It stands between a gear motor and the head plate of a buoyancy drive, and carries the lead screw's thrust. Heights are from the head plate's seat.

- Head plate: a recess 84.1 mm across and 2 mm deep, with four M6 threads on a 35.5 mm radius at 45 degrees. Its 28 mm hole leaves a lip under the bearings.
- Two bearings 15 × 35 × 11 start at height 0. A 24 mm nut above them reaches 30.6.
- A coupling, 28 mm across, stands from 36 to 92. Its set screws, at heights 48 and 78, face 0 degrees and must be reachable with a key.
- The motor's plate seats at 90, with a spigot 59.9 mm across and 3 mm deep. The plate has four 6.6 mm holes in line with the M6 threads.
- Thrust 4 kN, peak 6, mostly upward; motor torque 8 N m.
- Dry hull. Make two a year.

Screw and motor share a rigid coupling, so their seats must be in line. One turned piece of 6061 does that: the 35 mm bearing seat and the outside come from one chucking, and a 60 mm pilot at the top centres the motor's plate. The pilot is bored from the other end, with the outside clocked true.

The seat is 21.98 mm deep, for two bearings at their full width of 22, and ends at a shoulder of 30 mm bore. The head plate's lip holds them from below. A seat of 22 mm could leave them loose: each may be up to 0.12 mm narrow, so the pair could slide by 0.24 mm, and the rigid coupling would push the motor's shaft along. So the seat is turned to suit its pair, 0.01 to 0.03 mm shallower than the two measure, and the screws clamp the outer rings. The narrowest pair needs 21.73 mm, so leave the seat at 21.7 until the bearings are measured. Measure replacements too: for a wider pair the seat is deepened, and a narrower one gets a shim ring. Upward thrust lands on the shoulder: 6,000 N over π/4 × (35² − 30²) = 255 mm² is 24 MPa. Tight M6 screws pull about 6 kN each; even if the outer rings took all of that as well, 30 kN would put 118 MPa on the shoulder, under half the yield of 6061-T6. The 24 mm nut turns free inside the shoulder.

Above, the bore opens to 50 mm round the coupling. Four 6.6 mm holes run the full 90 mm, so long screws carry the thrust straight to the head plate, 1.5 kN each at the peak.

Two 14 mm windows face the set screws. Without them the coupling could not be tightened once the motor is on.

The model, in build123d:

```python
"""Drive housing."""

import math
from build123d import *

def polar(r, angle):
    return r * math.cos(math.radians(angle)), r * math.sin(math.radians(angle))


def around(r, count, start=0):
    return [polar(r, start + 360 * k / count) for k in range(count)]


CLEAR = {2.5: 2.9, 3: 3.4, 4: 4.5, 5: 5.5, 6: 6.6, 8: 9}
EDGE = 0.5
THRUST_BEARING, THRUST_SHOULDER = (15, 35, 11), 30  # 7202 B
THRUST_PINCH = 0.02  # the seat is 0.01 to 0.03 shallower than the measured pair, so that the screws clamp the outer rings
HOUSING_D, HOUSING_H, HOUSING_BORE, HOUSING_FLOOR, HOUSING_PILOT, HOUSING_PILOT_H = 84, 90, 50, 28, 60, 3
HOUSING_SCREW_AT, HOUSING_WINDOW = around(35.5, 4, 45), 14
COUPLING_Z = 36
COUPLING_SETS = (12, 42)
BELOW = (Align.CENTER, Align.CENTER, Align.MAX)
FLIP, OUTWARD = Rot(180, 0, 0), Rot(0, 90, 0)


def radial(angle, r, z, y=0):
    """A place on the side of a round piece: its z points outward, its x down."""
    return Rot(0, 0, angle) * Pos(r, y, z) * OUTWARD


def on(points, z, down=False):
    """Places on a level face, looking up or down."""
    return [Pos(x, y, z) * FLIP if down else Pos(x, y, z) for x, y in points]


def profile(*corners):
    """The half section of a turned piece, from corners (diameter, z) or (diameter, z, chamfer)."""
    with BuildSketch(Plane.XZ) as half:
        with BuildLine():
            Polyline(*[(c[0] / 2, c[1]) for c in corners], close=True)
        make_face()
        for d, z, size in (c for c in corners if len(c) == 3):
            chamfer(half.vertices().sort_by_distance((d / 2, z, 0))[0], size)
    return half.sketch


def drilled(d, depth, places):
    with Locations(*places):
        Cylinder(d / 2, depth, align=BELOW, mode=Mode.SUBTRACT)


_, seat, wide = THRUST_BEARING
deep = 2 * wide - THRUST_PINCH  # for a pair at full width
pilot = HOUSING_H - HOUSING_PILOT_H - EDGE
with BuildPart() as housing:
    revolve(profile((seat, 0, EDGE), (HOUSING_D, 0, EDGE), (HOUSING_D, HOUSING_H, EDGE), (HOUSING_PILOT, HOUSING_H, 0.3), (HOUSING_PILOT, pilot), (HOUSING_BORE, pilot),
                    (HOUSING_BORE, HOUSING_FLOOR), (THRUST_SHOULDER, HOUSING_FLOOR), (THRUST_SHOULDER, deep), (seat, deep)))
    drilled(CLEAR[6], HOUSING_H, on(HOUSING_SCREW_AT, HOUSING_H))
    drilled(HOUSING_WINDOW, 20, [radial(0, HOUSING_D / 2, COUPLING_Z + z) for z in COUPLING_SETS])  # for the key of the set screws

result = housing.part
```
